We need the spacer that holds apart the two decks of a multirotor's body. The decks' inner faces are 56 mm apart. At each end an M3 screw comes through a 3.4 mm hole and reaches up to 7.5 mm into the spacer, on its axis. Wall panels end 4.4 mm from most spacers' axes, and four spacers carry the ears of the battery sockets, so keep within 8.8 mm diameter. As a safe limit, let one spacer take the whole landing load of a foot, 190 N, along its axis. The body is ventilated, so damp air reaches it. Screws will be undone for service. One aircraft takes 16, and we build 120 a year: 1,920 pieces.

Length is the only size that matters to the decks, so this is a plain round bar, faced to 56 mm and tapped at both ends. I take 8 mm 6061-T6 bar and leave its outside as drawn. The lathe then only faces, drills, taps and breaks the edges by 0.3 mm, which suits nearly 2,000 pieces a year.

The M3 thread is 9 mm deep, so a screw that reaches 7.5 mm never bottoms. The drilled hole goes to 11 mm to give the tap room. The wall round the thread is 2.5 mm. Over the threaded end, 190 N on 43 mm² is 4.4 MPa, so strength does not set the diameter; the thread's wall and the 8.8 mm of room do. Aluminium needs no coating in damp air here.

The model, in build123d:

```python
"""Deck post."""

import math
from functools import cache
from build123d import *

DECK_GAP = 56
POST_D, POST_THREAD, POST_DEPTH, POST_BREAK = 8, 9, 11, 0.3
PITCH = {3: 0.5, 4: 0.7, 5: 0.8}
RISING = (Align.CENTER, Align.CENTER, Align.MIN)
FLIP = Rot(180, 0, 0)


@cache
def tapped(m, thread, depth):
    """A blind tapped hole below z = 0: the thread, the rest of the drilled hole and the drill's point."""
    core = (m - PITCH[m]) / 2
    with BuildPart() as hole:
        with BuildSketch(Plane.XZ):
            Polygon((0, 0), (0, -depth - core / math.tan(math.radians(59))), (core, -depth), (core, -thread), (m / 2, -thread), (m / 2, 0), align=None)
        revolve(axis=Axis.Z)
    return hole.part


with BuildPart() as post:
    Cylinder(POST_D / 2, DECK_GAP, align=RISING)
    chamfer(post.edges().filter_by(GeomType.CIRCLE), POST_BREAK)
    with Locations(Pos(0, 0, DECK_GAP), FLIP):
        add(tapped(3, POST_THREAD, POST_DEPTH), mode=Mode.SUBTRACT)

result = post.part
```
